When another car rams this toy bumper car's left flank, the bumper must release the ejecting driver. In mm, x runs out from the car's middle, y aft, z up from the floor.

- Side notch: y −12.75 to 24.75, rails at z 10.9, body edge at z 19.85, flank at x 50. Travel 3.5 inward; at both notch ends, stops at x 45 (outward) and 40 (inward).
- Latch: to be pushed 1.2 to 2.5 toward −y by its 35° edge, (10, −10.9) to (1.4, −4.9), z 23.05 to 26.05.
- Deck under the latch: z 23, out to x 28; guide faces at y −12.4 (x 10.7 to 16) and −6.4 (x 8 to 14).
- Lid over the deck, screwed on once the bumper is in: z 26.3, out to x 27; its screw boss, 7 across, stands on the deck at (21.5, −1.7).
- Wheel with its tyre: x 28.6 to 35.6, aft of y −1.
- Return spring: 4 across, along x at y 6, z 15.2, from x 38.5. It lies loose, 13 long, in a trough (cheeks out to x 44.5, y 2.5 to 9.5, up to z 17.2; bed 1.6 wide, out to x 46.2, up to z 13.2) as the bumper is lowered, then works at 11.8.

Blow: 90 N anywhere along the face. 200,000 a year.

The blow comes in low at the flank, and the latch lies higher, near the car's middle. So the part is a bar with a cranked stem, moulded in ABS in one piece.

The bar is a 2 mm shell, 37 x 8.5 mm, and stands 2.3 mm out of the flank, plus 0.6 mm of grip ribs. Ears of 1.6 mm at its ends meet the stops. The stem is 3 mm thick, leaves the bar's front end ahead of the tyre, climbs at x = 32.5 to 35.5 and runs in over the deck, 5.6 mm wide. Guided there as well as in the notch, it doesn't jam when the bar's rear end is hit.

Its tip is cut at 35° and starts 0.2 mm off the latch. It frees the latch after 0.2 + 1.2/0.7 = 1.9 mm and moves it 2.3 mm at full travel, inside the limit.

A ramp inside the face starts at x = 51.7, just beyond the loose spring's end at 51.5, and squeezes it as the bumper goes down. A mould slide forms the ribbed face.

The model, in FreeCAD:

```python
"""Left bumper."""

import math

import FreeCAD as App
import Part
from FreeCAD import Vector

RIB = 1.2
WHEEL_D = 28
AXLE_Z = WHEEL_D / 2
MOTOR_FLATS = 15
COVER_Z = AXLE_Z + MOTOR_FLATS / 2
COVER_T = 1.5
BUMPER_X, BUMPER_Y, BUMPER_L, BUMPER_Z, BUMPER_T = (43.5, 52.3), 6, 37, (11, 19.5), 2
BUMPER_RIBS, BUMPER_RIB_PITCH, BUMPER_RIB_H = 6, 5.6, 0.6
BUMPER_TRAVEL = 3.5
EAR = 1.6
RISER_X = 32.5
STEM_W = 6
STEM_ROOT = 10
STEM_TIP = 7.5
CAM_ANGLE = 35
CAM_RISE = 3.2
CAM_SLOPE = math.tan(math.radians(CAM_ANGLE))
BUMPER_SPRING_X, BUMPER_SPRING_Z, TROUGH_L, BUMPER_RAMP = 38.5, 15.2, 6, 1.4
SLIDE_Z, SLIDE_T = COVER_Z + COVER_T + 0.05, 3
SPRINGS = {  # wire, outside diameter, active coils, free length, fitted length
    "bumper": (0.35, 4, 12, 13, BUMPER_X[1] - BUMPER_T - BUMPER_SPRING_X),
}


def polygon(points):
    """Closed wire through the points."""
    return Part.makePolygon(points + points[:1])


def drafted(points, root, tip, draft=0.6):
    """Extrudes a convex, counterclockwise outline (x, y) from the root to the tip, narrowing by the draft."""
    inset = abs(tip - root) * math.tan(math.radians(draft))
    corners = [Vector(x, y, root) for x, y in points]
    ends = []
    for i, p in enumerate(corners):
        a = p - corners[i - 1]
        b = corners[(i + 1) % len(corners)] - p
        na = Vector(-a.y, a.x, 0).normalize()
        nb = Vector(-b.y, b.x, 0).normalize()
        shift = (na + nb) * (inset / (1 + na.dot(nb)))
        ends.append(Vector(p.x + shift.x, p.y + shift.y, tip))
    return Part.makeLoft([polygon(corners), polygon(ends)], True, True)


def ribs(spans, root, tip, draft=0.6):
    """Ribs or pockets (x0, x1, y0, y1) that narrow from the root to the tip."""
    solids = []
    for x0, x1, y0, y1 in spans:
        y0, y1 = sorted((y0, y1))
        solids.append(drafted([(x0, y0), (x1, y0), (x1, y1), (x0, y1)], root, tip, draft))
    return solids


(x0, x1), (z0, z1) = BUMPER_X, BUMPER_Z
y0, y1 = BUMPER_Y - BUMPER_L / 2, BUMPER_Y + BUMPER_L / 2


def stem_notch(z, draft=0.6):
    """Outline at height z of the space beside the narrow end of the stem, round at its inner corner."""
    d = (z - (z1 - SLIDE_T)) * math.tan(math.radians(draft))
    corner = Vector(RISER_X - 7, y0 + STEM_W, z)
    slope = Vector(6, STEM_ROOT - STEM_W, 0)
    down = Vector(0, -1, 0)
    normal = Vector(slope.y, -slope.x, 0).normalize()
    middle = (down + normal).normalize()
    a = corner + down * d
    b = corner + normal * d
    far = b + slope * 2
    start = Vector(0, a.y, z)
    back = Vector(0, far.y, z)
    return Part.Wire([
        Part.LineSegment(start, a).toShape(),
        Part.Arc(a, corner + middle * d, b).toShape(),
        Part.LineSegment(b, far).toShape(),
        Part.LineSegment(far, back).toShape(),
        Part.LineSegment(back, start).toShape(),
    ])


profile = [(x0 + 1, z1), (RISER_X + SLIDE_T, z1), (RISER_X + SLIDE_T - 0.5, SLIDE_Z + SLIDE_T), (0, SLIDE_Z + SLIDE_T), (0, SLIDE_Z), (RISER_X, SLIDE_Z),
           (RISER_X + 0.5, z1 - SLIDE_T), (x0 + 1, z1 - SLIDE_T)]
stem = Part.Face(polygon([Vector(x, -20, z) for x, z in profile])).extrude(Vector(0, 40, 0))
plan = drafted([(x1, y0 + 0.2), (x1, y0 + STEM_ROOT), (STEM_TIP, y0 + STEM_ROOT),
                (STEM_TIP, y0 + 0.2 + CAM_RISE), (STEM_TIP + CAM_RISE / CAM_SLOPE, y0 + 0.2)],
               z1 - SLIDE_T, SLIDE_Z + SLIDE_T + 1)
notch = Part.makeLoft([stem_notch(SLIDE_Z - 1), stem_notch(SLIDE_Z + SLIDE_T + 1)], True, True)
stem = stem.common(plan).cut(notch)

bar = ribs([(x0, x1, y0, y1)], z0, z1)[0]
front_edges = [e for e in bar.Edges
               if all(v.X > x1 - 0.2 for v in e.Vertexes) and e.CenterOfMass.z > z0 + 1]
bar = bar.makeFillet(1.2, front_edges)
bar = bar.cut(ribs([(x0 - 1, x1 - BUMPER_T, y0 + BUMPER_T, y1 - BUMPER_T)], z0, z1 - BUMPER_T)[0])
ears = ribs([(x0, x0 + EAR, y0 - EAR, y0 + 1), (x0, x0 + EAR, y1 - 1, y1 + EAR)], z0, z1 - SLIDE_T)  # stop ears
bar = bar.multiFuse(ears).removeSplitter()
gap = SPRINGS["bumper"][1] / 2 + 0.2
pocket = BUMPER_SPRING_X + TROUGH_L + BUMPER_TRAVEL + 0.4
walls = ribs([(pocket, x1 - 1, BUMPER_Y + s * gap, BUMPER_Y + s * (gap + RIB)) for s in (1, -1)], z1 - 1, z0 + 2.5)  # spring pocket
bar = bar.multiFuse(walls).removeSplitter()

# it meets the free spring and squeezes it as the bumper is lowered
ramp_w = gap + RIB + 0.4
ramp = Part.Face(polygon([
    Vector(x1 - BUMPER_T + BUMPER_RAMP, BUMPER_Y - ramp_w, z0),
    Vector(x1 - BUMPER_T - 0.2, BUMPER_Y - ramp_w, BUMPER_SPRING_Z - gap + 0.3),
    Vector(x1 - BUMPER_T - 0.2, BUMPER_Y - ramp_w, z0),
])).extrude(Vector(0, 2 * ramp_w, 0))
bar = bar.cut(ramp)

grips = []
c45 = math.sqrt(0.5)
for i in range(BUMPER_RIBS):
    center = Vector(x1 - 0.3, BUMPER_Y + (i - (BUMPER_RIBS - 1) / 2) * BUMPER_RIB_PITCH, (z0 + z1) / 2 - 0.4)
    ellipse = Part.Ellipse(center + Vector(0, 3 * c45, 3 * c45), center + Vector(0, -1.4 * c45, 1.4 * c45), center)
    grips.append(Part.Face(Part.Wire([ellipse.toShape()])).extrude(Vector(0.3 + BUMPER_RIB_H, 0, 0)))
bar = bar.multiFuse(grips + [stem]).removeSplitter()

result = bar
Part.show(result)
```
